This part keeps a rocking wheel lever on the end of its axle. From the axle's shoulder, which is 35 mm across with a 1 mm chamfer, an M25 thread runs out 14 mm, of which the first 3.5 mm is an undercut 22.6 mm across and the last 1 mm a chamfer; a locknut 9 mm high with a 32 mm face goes on it and must be fully engaged. On the inner side, a bronze bush flange of 43 mm outside and 35 mm bore rubs on the part with up to 1,020 N as the lever rocks ±15°. An O-ring round that flange, 50 mm over its cord, seals on the same face. Tyres turn 30 mm outside the shoulder. Mud and wash water reach everything here, and the yearly need is 20.

The part is a rubbing face and a sealing face at once, and rust would ruin both. It is therefore stainless steel 303, which turns easily, and needs no coating that could wear through. Turning from bar gives one flat, smooth face in one chucking and a parting cut, and 20 a year don't justify a tool. That face goes toward the bush; the parted one, which is rougher, goes toward the nut.

The outside is 50 mm. Its 0.5 mm chamfer leaves a flat face 49 mm across, which covers the O-ring's line of contact at about 46.5 mm, though not the cord's outermost 0.5 mm. The bore is 25.5 mm, which slips over the thread and leaves a ring up to 33 mm diameter for the shoulder to clamp.

Thickness is limited by the full thread: 14 − 1 − 9 = 4 mm at most, and more than the undercut's 3.5 mm. At 4 mm, the nut is fully engaged, and only the thread's 1 mm chamfer stands out of it. The bush pushes about 3.5 mm outside the nut's face, which bends the washer with roughly 13 MPa, so 4 mm is ample. Contact pressure on the flange is 1,020 / 490 = 2 MPa.

The model, in build123d:

```python
"""Thrust washer."""

import math
from build123d import *

BOSS_D = 50
AXLE_THREAD = 25
WASHER_T = 4


def outline(points, plane=Plane.XY):
    """A face through corners (u, v), or (u, v, radius) where one is rounded; it looks along the plane's z."""
    if sum(a[0] * b[1] - a[1] * b[0] for a, b in zip(points, points[1:] + points[:1])) < 0:
        points = points[::-1]
    corners = []
    for before, here, after in zip(points[-1:] + points[:-1], points, points[1:] + points[:1]):
        p, radius = Vector(*here[:2]), here[2] if len(here) > 2 else 0
        a, b = (Vector(*before[:2]) - p).normalized(), (Vector(*after[:2]) - p).normalized()
        half = math.radians(a.get_angle(b)) / 2
        reach = radius / math.tan(half)
        corners.append([p + a * reach, p + (a + b).normalized() * (radius / math.sin(half) - radius), p + b * reach] if radius else [p])
    edges = [Edge.make_three_point_arc(*corner) for corner in corners if len(corner) == 3]
    edges += [Edge.make_line(a[-1], b[0]) for a, b in zip(corners, corners[1:] + corners[:1]) if (a[-1] - b[0]).length > 1e-6]
    face = Face(Wire(edges))
    return plane * (face if face.normal_at().Z > 0 else -face)


def half_section(points, edge=0.5):
    """The section (r, z) of a turned piece. Square outside corners get a lead-in chamfer; a third number is a radius instead."""
    turn = math.copysign(1, sum(a[0] * b[1] - a[1] * b[0] for a, b in zip(points, points[1:] + points[:1])))
    corners = []
    for before, here, after in zip(points[-1:] + points[:-1], points, points[1:] + points[:1]):
        p = Vector(*here[:2])
        a, b = Vector(*before[:2]) - p, Vector(*after[:2]) - p
        if edge and len(here) == 2 and here[0] > 0 and abs(a.dot(b)) < 1e-6 and b.cross(a).Z * turn > 0:
            size = min(edge, 0.3 * a.length, 0.3 * b.length)
            corners += [tuple(p + leg.normalized() * size)[:2] for leg in (a, b)]
        else:
            corners.append(here)
    return outline(corners, Plane.XZ)


def sleeve(bore, outside, z0, z1, edge=0.5):
    return half_section([(bore / 2, z0), (outside / 2, z0), (outside / 2, z1), (bore / 2, z1)], edge)


with BuildPart() as part:
    revolve(sleeve(AXLE_THREAD + 0.5, BOSS_D, 0, WASHER_T), Axis.Z)

result = part.part
```
